A small water-jet drive for a rescue float needs a body that carries its motor and lets water in. It works in sea water and sun.

- Datum: drive axis, z = 0 at the outlet, forward positive.
- Front: slides over a 95 mm ring ending at z 265, with four screw points at z 258, at 45° to the keel.
- Motor: 54 mm across, mounting face at z 150, shaft pointing astern; 18 mm pilot, four M4 on a 30 mm circle. Its cables leave 20 mm off the axis, deck side, through 16.6 x 6.6 mm.
- Liner, 108 mm across at z 137 and 109 at its foot, shoulder at z 143.2, with a crown above it to z 146.7, notched for the ribs. It must fit only one way round. Five screened openings on its keel side lie at z 132, 22.5° apart.
- Nozzle: enters from z 70.5, with six screws at z 86.
- Intake of 12 l/s, through slots all round. With the float unladen, those on the deck side stand out of the water and a hood on the liner shuts them off against air, so the pump draws from the keel side. Trapped water must drain.
- 150 N sideways at the outlet.
- The moulding tool has no slides. 4,000 a year.

One ASA moulding joins sleeve, motor cone, intake ribs and duct, so the motor and the pump bore stay in line without an adjustment. ASA stands sun and salt.

The cone narrows from the sleeve to the 54 mm motor and guides water in. Sixteen ribs bridge the intake, about 4 mm thick at the sleeve and thinner toward the duct, as the core draws out astern. They end at z 143.5 and stop the liner; one ends 3.5 mm short, so a liner that is notched for all the others fits only one way round.

The sleeve's wall grows from 2.4 mm at its front edge to 3.8 mm at the cone; the duct's is 3 mm. A key inside the sleeve and a notch at the duct's end, both on the keel side, clock the neighbours.

Radial holes would need slides, so they are drilled in a jig: ten for screws, one drain in the cone and five 18 mm ports over the liner's openings. The ports leave webs of over 3 mm and an unbroken 10 mm rim ahead of them.

CAD program (CadQuery, mm):

```python
"""Thruster housing. Sleeve, motor cone, intake ribs and duct in one moulding."""

from math import cos, radians, sin, tan
import cadquery as cq

DRAFT = 0.6  # degrees, injection mouldings
LEAN = tan(radians(DRAFT))
SLEEVE_TOP, SLEEVE_END = 265, 197
SLEEVE_R, SLEEVE_BORE = 50, 47.6  # at the top
MOTOR_Z, CONE_R, FLOOR_T = 150, 27, 3.5
CONE_WALL = 3.3  # measured across the axis
DUCT_TOP, DUCT_EDGE, DUCT_END = 151, 75, 70.5
DUCT_R, DUCT_BORE, DUCT_LIP = 57, 54, 56  # at the top; the lip meets the nozzle
RIBS, RIB_T, RIB_END, RIB_BEVEL = 16, 4.2, 143.5, 0.3
RIB_KNEE, RIB_FOOT_R = 176, 50  # a rib leaves the cone at this height, and narrows to this radius in the duct
SLEEVE_SCREWS, SLEEVE_SCREW_Z = 4, 258
DUCT_SCREWS, DUCT_SCREW_Z = 6, 86
TAP_CLEAR = 3.1
HOUSING_HOLE = 4.5
KEY_W, KEY_H, KEY_TOP = 3, 3, 260  # keys that clock the sleeve and the nozzle, on the underside
LEAD_IN = 0.5
DRAIN_Z = 156.5  # lets the water out of the cone, on the underside
KEEL_PORTS, KEEL_PORT_D, KEEL_PORT_Z = 5, 18, 132  # more intake on the duct's underside, one port behind each of the deepest slots
LINER_TOP = RIB_END - 0.3
CROWN_TOP = 146.7
MOTOR_PILOT = 18
MOTOR_PCD = 30
MOTOR_LEAD_R, MOTOR_LEAD_W, MOTOR_LEAD_T = 20, 16.6, 6.6  # potted outlet of the three cores


def on_circle(radius, count, start):
    turns = [radians(start + 360 * k / count) for k in range(count)]
    return [(radius * cos(t), radius * sin(t)) for t in turns]


def sleeve_r(z):
    return SLEEVE_R + (SLEEVE_TOP - z) * LEAN


def sleeve_bore(z):
    return SLEEVE_BORE - (SLEEVE_TOP - z) * LEAN


def duct_r(z):
    return DUCT_R + (DUCT_TOP - z) * LEAN


def duct_bore(z):
    return DUCT_BORE + (DUCT_TOP - z) * LEAN


def radial(radius, z, count, start):
    """Planes round a thruster, their z pointing outward."""
    return [cq.Plane(origin=(x, y, z), xDir=(0, 0, 1), normal=(x, y, 0)) for x, y in on_circle(radius, count, start)]


MOTOR_HOLES = on_circle(MOTOR_PCD / 2, 4, 45)
SLEEVE_SCREW_PLANES = radial(sleeve_r(SLEEVE_SCREW_Z - 3), SLEEVE_SCREW_Z, SLEEVE_SCREWS, 45)
DUCT_SCREW_PLANES = radial(duct_r(DUCT_SCREW_Z - 3), DUCT_SCREW_Z, DUCT_SCREWS, 90)
CONE_SLOPE = (sleeve_r(SLEEVE_END) - CONE_R) / (SLEEVE_END - MOTOR_Z)
HOUSING_HOLES = SLEEVE_SCREW_PLANES + DUCT_SCREW_PLANES + radial(CONE_R + (DRAIN_Z - MOTOR_Z) * CONE_SLOPE, DRAIN_Z, 1, 90)
RIB_PITCH = 360 / RIBS
RIB_PLACES = [(k + 0.5) * RIB_PITCH for k in range(RIBS)]  # degrees
KEEL_START = 90 - RIB_PITCH * (KEEL_PORTS - 1) / 2
KEEL_PORT_PLANES = radial(duct_r(KEEL_PORT_Z), KEEL_PORT_Z, RIBS, KEEL_START)[:KEEL_PORTS]


def turned(*points):
    """A body of revolution about z, from (radius, z) points."""
    return cq.Workplane("XZ").polyline(points).close().revolve(360, (0, 0, 0), (0, 1, 0))


def radial_holes(planes, diameter, depth):
    """Holes drilled inward after moulding, each ending in the drill's point."""
    hole = turned((0, 1), (diameter / 2, 1), (diameter / 2, -depth), (0, -depth - 0.3 * diameter)).val()
    return [hole.moved(cq.Location(plane)) for plane in planes]


def shut_off_r(z):
    """Radius of the cone, from the sleeve's end to the duct's mouth, on which the ribs are thickest."""
    return sleeve_r(SLEEVE_END) + (DUCT_BORE - sleeve_r(SLEEVE_END)) * (SLEEVE_END - z) / (SLEEVE_END - DUCT_TOP)


def intake_rib(end=RIB_END):
    """One rib along +x, its outer edge bevelled on both sides."""
    foot = sleeve_r(SLEEVE_END)
    sections = []
    for z in (RIB_END - 1, SLEEVE_END + 1):
        half, ridge = RIB_T / 2 - (SLEEVE_END - z) * LEAN, shut_off_r(z)
        edge = half - 4 * RIB_BEVEL
        outline = [(20, -half), (ridge, -half), (ridge + 4, -edge), (ridge + 4, edge), (ridge, half), (20, half)]
        sections.append(cq.Wire.makePolygon([cq.Vector(x, y, z) for x, y in outline], close=True))
    rib = cq.Workplane(obj=cq.Solid.makeLoft(sections, True))
    knee = CONE_R + (RIB_KNEE - MOTOR_Z) * CONE_SLOPE
    return rib.intersect(
        turned((knee - 1, RIB_KNEE), (knee + 0.2, RIB_KNEE - 0.5), (RIB_FOOT_R, end), (DUCT_BORE + 1, end), (DUCT_BORE + 1, DUCT_TOP - 1), (DUCT_R - 0.1, DUCT_TOP - 0.2),
               (foot - 0.1, SLEEVE_END), (foot - 1.5, SLEEVE_END)))


drilled = True

foot, mouth = sleeve_r(SLEEVE_END), duct_bore(DUCT_END)
housing = turned((0, MOTOR_Z), (CONE_R, MOTOR_Z), (foot, SLEEVE_END), (SLEEVE_R, SLEEVE_TOP), (SLEEVE_BORE + LEAD_IN, SLEEVE_TOP),
                 (sleeve_bore(SLEEVE_TOP - 1), SLEEVE_TOP - 1), (sleeve_bore(SLEEVE_END), SLEEVE_END),
                 (CONE_R - CONE_WALL + FLOOR_T * CONE_SLOPE, MOTOR_Z + FLOOR_T), (0, MOTOR_Z + FLOOR_T))
rib = intake_rib()
for angle in RIB_PLACES[1:]:
    housing = housing.union(rib.rotate((0, 0, 0), (0, 0, 1), angle))
# it ends over the liner's crown
housing = housing.union(intake_rib(RIB_END + CROWN_TOP - LINER_TOP).rotate((0, 0, 0), (0, 0, 1), RIB_PLACES[0]))
housing = housing.union(
    turned((DUCT_BORE, DUCT_TOP), (duct_bore(DUCT_END + 1), DUCT_END + 1), (mouth + 0.3, DUCT_END), (DUCT_LIP, DUCT_END), (duct_r(DUCT_EDGE), DUCT_EDGE), (DUCT_R, DUCT_TOP)))

# key inside the sleeve
key = (
    cq.Workplane("XY", origin=(0, sleeve_bore(SLEEVE_END) - KEY_H + 0.2 + (KEY_H + 2) / 2, SLEEVE_END - 7))
    .rect(KEY_W + 1, KEY_H + 2)
    .extrude(KEY_TOP - SLEEVE_END + 7, taper=DRAFT)
    .intersect(turned((0, MOTOR_Z), (CONE_R - 1, MOTOR_Z), (foot - 1, SLEEVE_END), (SLEEVE_R - 1, SLEEVE_TOP), (0, SLEEVE_TOP)))
)
housing = housing.union(key)

# notch for the nozzle's key
housing = housing.cut(cq.Workplane("XY", origin=(0, DUCT_LIP, DUCT_END)).box(KEY_W + 0.3, 8, 2 * KEY_H))

# motor face: pilot and 4 x M4 on 30
for places, d in (([(0, 0)], MOTOR_PILOT + 0.1), (MOTOR_HOLES, 4.4)):
    for x, y in places:
        housing = housing.cut(cq.Solid.makeCone(d / 2, d / 2 + 0.07, FLOOR_T + 0.5, cq.Vector(x, y, MOTOR_Z)))

# way for the motor's cores
housing = housing.cut(
    cq.Workplane("XY", origin=(0, -MOTOR_LEAD_R, MOTOR_Z))
    .slot2D(MOTOR_LEAD_W + 0.4, MOTOR_LEAD_T + 0.4)
    .extrude(FLOOR_T + 0.5, taper=-1)
)

if drilled:
    for hole in radial_holes(HOUSING_HOLES, TAP_CLEAR, HOUSING_HOLE) + radial_holes(KEEL_PORT_PLANES, KEEL_PORT_D, HOUSING_HOLE):
        housing = housing.cut(cq.Workplane(obj=hole))

result = housing
```
